We need a round ear surround for a toy robot's head, 200,000 a year. It should look like metal beside a blue cap that sits in its middle.

The datum is the ear's axis, on a plane that just clears the side of the head. Behind that plane is a round seat on the head, 22.4 mm in diameter and at most 0.4 mm back. The cap is 15.4 mm in diameter. Its underside lies 3.25 mm out from the plane, and its 4.8 mm stem runs down the axis into the head, where it is fixed. The helmet's edge passes about 13 mm above the axis. The head's seam runs vertically through the axis and should not seem to stop at the ear.

Children will pick at the edge, and no fingernail should lift the part off. It is used indoors.

The cap is fixed to the head anyway, so it can hold this part too. I make a dish with a floor that lies under the cap. The floor is 1.4 mm thick and its face is 3.2 mm out, 0.05 mm below the cap. A 5.1 mm hole passes the stem. The cap overlaps the floor by about 5 mm all round, so the ring cannot be lifted without pulling the cap's stem out.

The outside is 25.4 mm across, which covers the 22.4 mm seat and stays under the helmet's edge. It curves up to a lip 4.8 mm high. The recess inside the lip is 15.8 mm wide at its floor and opens outward, which leaves 0.2 mm round the cap.

A groove 0.7 mm wide and 0.35 mm deep runs over the rim above and below, in line with the head's seam. On the top of the rim alone it would end 3.3 mm out from the plane and 1.4 mm short of the outer edge, and the seam would still seem to stop at the ear. So it runs on down the flank to the foot, 0.35 mm deep square to the surface, which leaves the foot 1.55 mm thick there. The draft on its sides narrows it to 0.6 mm at the foot.

Loose under the cap, the round ring would turn on the stem under picking fingers, which would take the groove out of line. So the floor is cemented to the cap's underside, across the 0.05 mm gap, with the groove set to the seam. The ring is moulded in ABS, without undercuts, and sprayed silver with the floor masked, since the cement needs bare plastic.

The model, in build123d:

```python
"""Ear ring. z runs outward along the ear's axis from the datum plane, and x runs up along the head's seam."""

import math
from functools import cache
from build123d import *

SKIN_DRAFT = 0.035
END_DRAFT = 0.02
RIB_DRAFT = 0.012
LINE_WIDTH, LINE_DEPTH = 0.7, 0.35
PLAY, END_PLAY, CEMENT = 0.3, 0.2, 0.05
LEAD_IN = 0.4
PILOT_D, CLEAR_D, BOSS_D, PILOT_DEPTH = 1.9, 2.6, 4.8, 16
WELL_D, WELL_BOSS_D, WELL_SEAT = 5.0, 7.6, 2.4
NOSE_D, NOSE = 4.4, 0.9
FLANGE, FLANGE_RISE, SOCKET_WALL = 1.6, 1.7, 1.9
RING_CORD, RING_SQUEEZE = 1.5, 0.3
RING_RIB = FLANGE + 2 * END_PLAY
STUB_END = RING_RIB + 3
EAR_R = 12.7
EAR_CAP_R = 7.7
EAR_STEM_D = 4.8


def oblong(u0, u1, v0, v1, corner=0.0):
    if not corner:
        return [(u0, v0), (u1, v0), (u1, v1), (u0, v1)]
    return [(u0 + corner, v0), (u1 - corner, v0), (u1, v0 + corner), (u1, v1 - corner), (u1 - corner, v1), (u0 + corner, v1), (u0, v1 - corner), (u0, v0 + corner)]


def beside(points, gap, closed=True):
    """The points moved outward (or to the right of an open line) by gap, with mitred corners."""
    if closed and sum(a[0] * b[1] - b[0] * a[1] for a, b in zip(points, points[1:] + points[:1])) < 0:
        gap = -gap
    moved, count = [], len(points)
    for k, p in enumerate(points):
        legs = [(points[k - 1], p)] * (closed or k > 0) + [(p, points[(k + 1) % count])] * (closed or k < count - 1)
        first, last = (Vector(b[1] - a[1], a[0] - b[0]).normalized() for a, b in (legs[0], legs[-1]))
        step = (first + last) * (gap / max(1 + first.dot(last), 0.3))
        moved.append((p[0] + step.X, p[1] + step.Y))
    return moved


def strip(line):
    return beside(line, LINE_WIDTH / 2, False) + beside(line, -LINE_WIDTH / 2, False)[::-1]


def evenly(rows, count, by_height):
    """Rows at even steps, on curves that pass through the given ones and never overshoot them."""
    steps = [max(math.dist(a[:2], b[:2]), math.dist(a[2:4], b[2:4]), abs(a[4] - b[4]) * by_height) for a, b in zip(rows, rows[1:])]
    rates = [[(v - u) / h for u, v in zip(a, b)] for a, b, h in zip(rows, rows[1:], steps)]
    slopes = [rates[0], *([2 * p * q / (p + q) if p * q > 0 else 0 for p, q in zip(a, b)] for a, b in zip(rates, rates[1:])), rates[-1]]
    spaced = []
    for i in range(count):
        s, k = i * sum(steps) / (count - 1), 0
        while k < len(steps) - 1 and s > steps[k]:
            s, k = s - steps[k], k + 1
        t, h = s / steps[k], steps[k]
        spaced.append([(1 + 2 * t) * (1 - t) ** 2 * a + t * (1 - t) ** 2 * h * p + t * t * (3 - 2 * t) * b + t * t * (t - 1) * h * q
                       for a, b, p, q in zip(rows[k], rows[k + 1], slopes[k], slopes[k + 1])])
    return spaced


def grown(shape, side, grow, by_height):
    """A form's rows (u0, v0, u1, v1, height, fullness) for one side, moved out by grow, with their ends closed."""
    given, start, end = shape
    given = [(Vector(*r[:2]), Vector(*r[2:4]), r[4 if side > 0 else 5], r[6]) for r in given]
    rows = []
    for k, (a, b, height, full) in enumerate(given):
        before, after, chord = given[max(k - 1, 0)], given[min(k + 1, len(given) - 1)], (b - a).normalized()
        runs = [after[i] - before[i] for i in (0, 1)]
        reach = [grow * min(run.length / max(run.cross(chord).length, 1e-6), 1.7) for run in runs]
        rise = (after[2] - before[2]) / ((runs[0] + runs[1]) / 2).cross(chord).length
        rows.append((a - chord * reach[0], b + chord * reach[1], height + grow * min(math.hypot(1, rise), 1.7), full))
    for how in (start, end):
        a, b, height, full = rows[0]
        out = (b - a).cross(Vector(0, 0, 1)).normalized()
        out *= math.copysign(1, out.dot(a + b - rows[1][0] - rows[1][1]))
        if how:
            length, share = how
            step = max(out.dot(a + b - rows[1][0] - rows[1][1]) / 2, 1e-6)
            narrowing, sinking = (min(now - was, 0) / step / now for now, was in (((b - a).length, (rows[1][1] - rows[1][0]).length), (height, rows[1][2])))
            for f in (0.98, 0.92, 0.82, 0.7, 0.55, 0.4, 0.25, 0.1):
                far = (length + grow) * math.sqrt(1 - f * f)
                middle, half = (a + b) / 2 + out * far, (b - a) / 2 * (share + (1 - share) * f) / (1 - narrowing * far * (1 - share))
                rows = [(middle - half, middle + half, height * f / (1 - sinking * far), full), *rows]
        else:
            shift = out * (grow if how == 0 else -grow / 2)
            rows[0] = (a + shift, b + shift, height, full)
        rows.reverse()
    rows = [(a.X, a.Y, b.X, b.Y, height, full) for a, b, height, full in rows]
    return evenly(rows, 6 + len(given) + 8 * bool(start) + 8 * bool(end), by_height) if rows[0][5] else rows


FACETS = ((-1, 0), (-0.8, 0.85), (-0.55, 1), (0.8, 1), (1, 0))


@cache
def arch(full):
    """Points of a section, evenly spaced from (-1, 0) over (0, 1) to (1, 0)."""
    radius = lambda t: (abs(math.cos(t)) ** full + abs(math.sin(t)) ** full) ** (-1 / full)
    return [(-radius(t) * math.cos(t), radius(t) * math.sin(t)) for t in (math.pi * k / 20 for k in range(21))]


class Half:
    """One side of a mould's parting plane: u and v lie in the plane, and heights run along the pull."""

    def __init__(self, plane, side):
        self.plane, self.side, self.pull = plane, side, plane.z_dir * side

    def at(self, u, v, height=0.0):
        return self.plane.origin + self.plane.x_dir * u + self.plane.y_dir * v + self.pull * height

    def sections(self, shape, grow, past):
        """For each row: its middle, the way to one end, the way to the crown, and its fullness."""
        rows, frames = grown(shape, self.side, grow, bool(past)), []
        middles = [self.at((r[0] + r[2]) / 2, (r[1] + r[3]) / 2, -past) for r in rows]
        for k, (u0, v0, u1, v1, height, full) in enumerate(rows):
            half = (self.at(u1, v1) - self.at(u0, v0)) / 2
            onward = half.cross(self.pull).normalized()
            onward *= math.copysign(1, onward.dot(middles[min(k + 1, len(rows) - 1)] - middles[max(k - 1, 0)]))
            frames.append((middles[k], half, (self.pull + onward * (END_DRAFT * (1 - 2 * k / (len(rows) - 1)) * bool(past))) * (height + past), full))
        return frames

    @cache
    def body(self, shape, grow=0.0):
        """A form's solid on this side, grown all round, skinned through its sections; it reaches a little past the parting."""
        frames = self.sections(shape, grow, 0.8 - grow / 8)
        if not frames[0][3]:
            return Solid.make_loft([Wire.make_polygon([middle + half * x + up * y for x, y in FACETS]) for middle, half, up, _ in frames], ruled=True)
        grid = [[middle + half * (x * (1 - y * min(SKIN_DRAFT * up.length / half.length, 0.3))) + up * y for x, y in arch(full)] for middle, half, up, full in frames]
        skin = Face.make_surface_from_array_of_points(grid, tol=0.04, min_deg=3, max_deg=3)
        edges = skin.edges().sort_by(lambda edge: (edge.position_at(0.5) - self.plane.origin).dot(self.pull))
        chords = [Edge.make_line(edge.position_at(0), edge.position_at(1)) for edge in edges[2:]]
        return Solid(Shell([skin, *(Face(Wire(ends)) for ends in zip(edges[2:], chords)), Face(Wire([*edges[:2], *chords]))])).fix()

    @cache
    def whole(self, shape, grow=0.0):
        """A form's solid on both sides, lofted in one; for pieces that are pulled along their rows."""
        wires = []
        for here, there in zip(self.sections(shape, grow, 0), Half(self.plane, -self.side).sections(shape, grow, 0)):
            arcs = [[middle + half * (way * x) + up * y for x, y in arch(full)] for way, (middle, half, up, full) in ((1, here), (-1, there))]
            wires.append(Wire([Edge.make_spline(arc, [self.pull * (b - a).dot(self.pull) for a, b in (arc[:2], arc[-2:])], parameters=list(range(len(arc))), scale=False) for arc in arcs]))
        return Solid.make_loft(wires)

    def lumps(self, lumps, grow=0.0):
        """The bodies of a shell: each a form, or a form cut to an outline."""
        return [s for shape, outline in lumps for s in ((self.body(shape, grow) & self.block(outline, grow=grow)) if outline else self.body(shape, grow)).solids()]

    def wire(self, outline, height, grow=0.0):
        runs = [p if isinstance(p, list) else [p] for p in outline]
        corners = [p for run in runs for p in run]
        corners = [p for k, p in enumerate(corners) if p != corners[k - 1]]
        place = dict(zip(corners, (self.at(*p, height) for p in beside(corners, grow))))
        edges = []
        for run, following in zip(runs, runs[1:] + runs[:1]):
            if len(run) > 1:
                edges.append(Edge.make_spline([place[p] for p in run]))
            if run[-1] != following[0]:
                edges.append(Edge.make_line(place[run[-1]], place[following[0]]))
        return Wire(edges)

    def block(self, outline, low=-3.0, high=36.0, grow=0.0, true_at=15.0, draft=RIB_DRAFT):
        """An outline drawn along the pull, true to size at one height and narrower above it (wider, with a negative draft)."""
        return Solid.make_loft([self.wire(outline, h, grow + (true_at - h) * draft) for h in (low, high)], ruled=True)

    def pocket(self, outline, low=-3.0, high=36.0, grow=0.0, true_at=15.0):
        return self.block(outline, low, high, grow, true_at, -RIB_DRAFT)

    def rib(self, outline, low=-3.0, high=36.0):
        """A rib that stands on the inside of a shell: true to size at the parting, thicker at its root."""
        return self.pocket(outline, low, high, true_at=0)

    def post(self, u, v, d, low, high, draft=0.0):
        """A round pin or hole along the pull, d across at its low end."""
        base = Plane(self.at(u, v, low), x_dir=self.plane.x_dir * 0.8 + self.plane.y_dir * 0.6, z_dir=self.pull)
        if draft:
            return Solid.make_cone(d / 2, d / 2 + draft * (high - low), high - low, base)
        return Solid.make_cylinder(d / 2, high - low, base)

    def bore(self, u, v, d, mouth, end):
        """A straight hole for a pin or shaft, with a lead-in at its low end."""
        return self.post(u, v, d, mouth, end) + self.post(u, v, d + 2 * LEAD_IN + 0.2, mouth - 0.1, mouth + LEAD_IN, -1)

    def turned(self, profile, origin, way):
        """A profile of (radius, length) points turned about an axis that lies in the parting."""
        start, axis = self.at(*origin), (self.at(*way) - self.at(0, 0)).normalized()
        return Solid.revolve(Face(Wire.make_polygon([start + axis * s - self.pull * r for r, s in profile])), 360, Axis(start, axis))

    def rod(self, d, origin, way, start, end):
        return self.turned([(0, start), (d / 2, start), (d / 2, end), (0, end)], origin, way)

    def behind(self, height=0.0):
        """All that lies on the other side of the parting."""
        return self.block(oblong(-300, 300, -300, 300), -100, height, draft=0)

    def panels(self, shape, proud, *outlines):
        """Armour plates that stand proud of a form's skin."""
        return [s for outline in outlines for s in (self.body(shape, proud) & self.block(outline)).solids()]

    def recesses(self, shape, floor, *outlines):
        """Tools that sink outlines down to the form's skin grown by floor."""
        return [s for outline in outlines for s in (self.pocket(outline, low=0.4) - self.body(shape, floor)).solids()]

    def grooves(self, shape, level, *lines):
        """Tools for panel lines in the form's skin grown by level."""
        return self.recesses(shape, level - LINE_DEPTH, *map(strip, lines))

    def layer(self, shape, low, high, outline):
        """A cover that lies on a form's skin."""
        return (self.body(shape, high) & self.block(outline, true_at=22)) - self.lifted(self.body(shape, low))

    def lifted(self, solid):
        """What a cover is cemented to, moved off by the cement's gap."""
        return solid.translate(self.pull * CEMENT)

    def pilot(self, u, v, mouth, depth=PILOT_DEPTH):
        """The tapered hole for a tapping screw, from the height of its mouth."""
        return self.post(u, v, PILOT_D, mouth - 0.1, mouth + depth, -RIB_DRAFT)

    def screw_bosses(self, places):
        return [self.post(*p, BOSS_D, -3, 36, RIB_DRAFT) - self.pilot(*p, -NOSE) for p in places]

    def boss_noses(self, places):
        """The bosses' ends, which stand past the parting and locate the other half."""
        return [self.post(*p, NOSE_D, -NOSE, 0) - self.pilot(*p, -NOSE) for p in places]

    def well_bosses(self, places, grow=0.0):
        return [self.post(*p, WELL_BOSS_D + 2 * grow, -3 if not grow else WELL_SEAT + grow, 36, RIB_DRAFT) for p in places]

    def wells(self, places):
        """Recesses for the screws' heads, with their through holes and the seats for the noses."""
        return [self.post(*p, WELL_D, WELL_SEAT, 37, RIB_DRAFT) + self.post(*p, CLEAR_D, 0, WELL_SEAT + 1) + self.post(*p, NOSE_D + PLAY, -1, NOSE) for p in places]

    def spigot(self, r, origin, way, root):
        """A hollow swivel's outside: journal, flange and the stub for the friction ring; length 0 is the socket's inner face."""
        a, b = END_PLAY, END_PLAY + FLANGE
        return self.turned([(0, -root), (r, -root), (r, a), (r + FLANGE_RISE, a + 0.05), (r + FLANGE_RISE, b - 0.05), (r, b), (r, STUB_END - 0.4), (r - 0.4, STUB_END), (0, STUB_END)], origin, way)

    def socket_ribs(self, width, origin, way):
        """The two ribs that hold a spigot's flange between them."""
        along = Vector(*way).normalized()
        spot = lambda s, t: (origin[0] + along.X * s - along.Y * t, origin[1] + along.Y * s + along.X * t)
        return [self.rib([spot(a, -width / 2), spot(b, -width / 2), spot(b, width / 2), spot(a, width / 2)]) for a, b in ((-SOCKET_WALL, 0), (RING_RIB, STUB_END))]

    def socket_bore(self, r, origin, way, outside):
        """The bore through both ribs, with the seat that squeezes the friction ring."""
        bore, seat, floor = r + PLAY / 2, r + RING_CORD - RING_SQUEEZE, RING_RIB + RING_CORD + 0.2
        return self.turned([(0, -outside), (bore, -outside), (bore, RING_RIB - 0.5), (seat, RING_RIB - 0.5), (seat, floor), (bore, floor + 0.05), (bore, STUB_END + 0.5), (0, STUB_END + 0.5)], origin, way)


FLOOR = Half(Plane.XY, 1)


@cache
def make_ear_ring():
    """Its floor stays free of paint and is cemented to the cap, with the groove in line with the head's seam."""
    with BuildPart() as core:  # what the groove leaves: the rim's curve, moved in by the groove's depth, and all inside it
        with BuildSketch(Plane.XZ):
            with BuildLine():
                ThreePointArc((EAR_R - LINE_DEPTH, -0.3), (EAR_R - 1.4 - 0.7 * LINE_DEPTH, 3.3 - 0.7 * LINE_DEPTH), (EAR_CAP_R + 0.5, 4.8 - LINE_DEPTH))
                Polyline((EAR_CAP_R + 0.5, 4.8 - LINE_DEPTH), (0, 4.8 - LINE_DEPTH), (0, -2), (EAR_R - LINE_DEPTH, -2), (EAR_R - LINE_DEPTH, -0.3))
            make_face()
        revolve(axis=Axis.Z)
    with BuildPart() as ring:
        with BuildSketch(Plane.XZ):
            with BuildLine():
                ThreePointArc((EAR_R, 0), (EAR_R - 1.4, 3.3), (EAR_CAP_R + 0.5, 4.8))
                Polyline((EAR_CAP_R + 0.5, 4.8), (EAR_CAP_R + 0.2, 3.2), (EAR_STEM_D / 2 + 0.15, 3.2), (EAR_STEM_D / 2 + 0.15, 1.8), (EAR_R - 2.6, 1.8), (EAR_R - 1.9, 0), (EAR_R, 0))
            make_face()
        revolve(axis=Axis.Z)
        add(FLOOR.pocket(strip([(-EAR_R - 1, 0), (EAR_R + 1, 0)]), low=-1, true_at=4) - core.part, mode=Mode.SUBTRACT)
    return ring.part


result = make_ear_ring()
```
